A small camera hangs between two metal side frames in the nose of a quadcopter. This piece joins it to each frame: two per product, 2,000 a year, in mirror-image seats.

Datum: the camera's side-screw axis, at the frame's inner face.

- The seat is a window through the 5.8 mm thick frame, 18.5 mm high about the axis. Its front wall is 8 mm ahead; the rear is open. The lower edge runs to 5.5 mm behind the axis; the upper edge ends directly above it.
- A web closes the window's upper front corner over the inner 1.2 mm of thickness, running from 8 mm ahead at axis height to the top edge above the axis.
- An M3 screw tip rises 3.5 mm into the window from below, 2.5 mm behind the axis and 2.9 mm out from the inner face.
- The inner faces stand 20.4 mm apart. Cameras are 19 or 20 mm wide, with M2 side screws.

Friction must hold any tilt from 0 to 45° against motor vibration.

TPU grips the camera, damps vibration and gives way for the wider body. Moulding suits 2,000 a year, provided that one tool makes both sides. The shape is therefore the same above and below the axis, and turning it over fits the opposite seat.

The body is 18.8 mm high at its parting line, so the window squeezes it by 0.15 mm at each end. Its inner 1.2 mm is cut back at both front corners to stand beside the web, which stops it from moving inwards.

A boss stands 0.7 mm out on the camera side and leaves 19 mm between the pair. Behind it an 8 mm well takes the M2 screw's head and thins the wall to 1.2 mm, which yields for a 20 mm camera.

A notch at each end, 2.6 mm wide, receives the M3 tip. The screw bites 0.2 mm into each side and keeps the holder from working outwards. The notches are open to the outer face, so the mould needs no slide.

The model, in CadQuery:

```python
"""Camera holder, as it sits in the frame on the +x side.

x runs outwards from the frame's inner face, -y points ahead and z up; the camera's axis stands at y = -44, z = 15.25.
Here the frame is called cheek, its window throat, its web gusset, and the M3 screw heel screw.
"""

import cadquery as cq

BUTTON_H = 1.65
PLATE_T = 2.5
ARM_T = 5
STANDOFF_H = 23
Z_BOTTOM = BUTTON_H
Z_ARM = Z_BOTTOM + PLATE_T
Z_MIDDLE = Z_ARM + ARM_T
Z_DECK = Z_MIDDLE + PLATE_T
Z_TOP = Z_DECK + STANDOFF_H
CHEEK_X, CHEEK_T = 10.2, 5.8  # the bay clears a 20 mm camera by 0.2 a side
CAGE_H = Z_TOP - Z_ARM
HEEL_SCREW_Y, HEEL_Y, THROAT_Y, HEAD_Y, JAW_H = -41.5, -38.5, -52, -44, 6
GUSSET_T = 1.2
DRAFT = 1
HOLDER_T, HOLDER_WEB, HOLDER_SQUEEZE = 5.6, 1.2, 0.15  # squeezed into the cheek's throat, between foot and head
HOLDER_FOOT, HOLDER_TOP = JAW_H - HOLDER_SQUEEZE, CAGE_H - JAW_H + HOLDER_SQUEEZE
HOLDER_SIDE = [(THROAT_Y, HOLDER_FOOT, 1.8), (HEEL_Y, HOLDER_FOOT, 0.5), (HEEL_Y, HOLDER_TOP, 0.5), (THROAT_Y, HOLDER_TOP, 1.8)]
HOLDER_PAD = [(THROAT_Y + 0.7, CAGE_H / 2, 3), (HEAD_Y + 0.5, HOLDER_FOOT, 1), *HOLDER_SIDE[1:3], (HEAD_Y + 0.5, HOLDER_TOP, 1)]  # stands beside the cheek's gusset
PIVOT_Y, PIVOT_Z, PIVOT_D, PIVOT_WELL_D = -44, CAGE_H / 2, 2.2, 8  # a micro camera tilts 0 to 45 degrees here on its M2 side screws
CAMERA_W = 19  # micro camera
PIVOT_BOSS_D, PIVOT_BOSS_H = 4.4, CHEEK_X - CAMERA_W / 2  # the bosses grip a 19 mm camera; their webs yield for a 20 mm one
HOLDER_NOTCH_W, HOLDER_NOTCH_L = 2.6, 4.2  # open to the outer face; the heel screw's tip bites in here and keeps the holder against the gusset


def profile(corners):
    """The sketch through corners (x, y, radius)."""
    sketch = cq.Sketch().polygon([c[:2] for c in corners + corners[:1]])
    for x, y, radius in corners:
        sketch = sketch.reset().vertices(cq.selectors.NearestToPointSelector((x, y, 0))).fillet(radius)
    return sketch.reset()


seat = cq.Workplane("YZ", origin=(GUSSET_T, 0, 0))
outside = cq.Workplane("ZY", origin=(HOLDER_T, PIVOT_Y, PIVOT_Z))  # looks inwards along the pivot

holder = seat.placeSketch(profile(HOLDER_SIDE)).extrude(HOLDER_T - GUSSET_T, taper=DRAFT)
holder = holder.union(seat.placeSketch(profile(HOLDER_PAD)).extrude(-GUSSET_T))
holder = holder.union(
    cq.Workplane("YZ", origin=(0, PIVOT_Y, PIVOT_Z)).circle(PIVOT_BOSS_D / 2).extrude(-PIVOT_BOSS_H)
)
holder = holder.cut(outside.circle(PIVOT_WELL_D / 2).extrude(HOLDER_T - HOLDER_WEB, taper=DRAFT))
holder = holder.cut(outside.circle(PIVOT_D / 2).extrude(HOLDER_T + PIVOT_BOSS_H + 1))
for z in (HOLDER_FOOT, HOLDER_TOP - HOLDER_NOTCH_L):
    holder = holder.cut(
        cq.Workplane("XY", origin=(CHEEK_T, HEEL_SCREW_Y, z))
        .slot2D(CHEEK_T + HOLDER_NOTCH_W, HOLDER_NOTCH_W)
        .extrude(HOLDER_NOTCH_L)
    )

result = holder
```
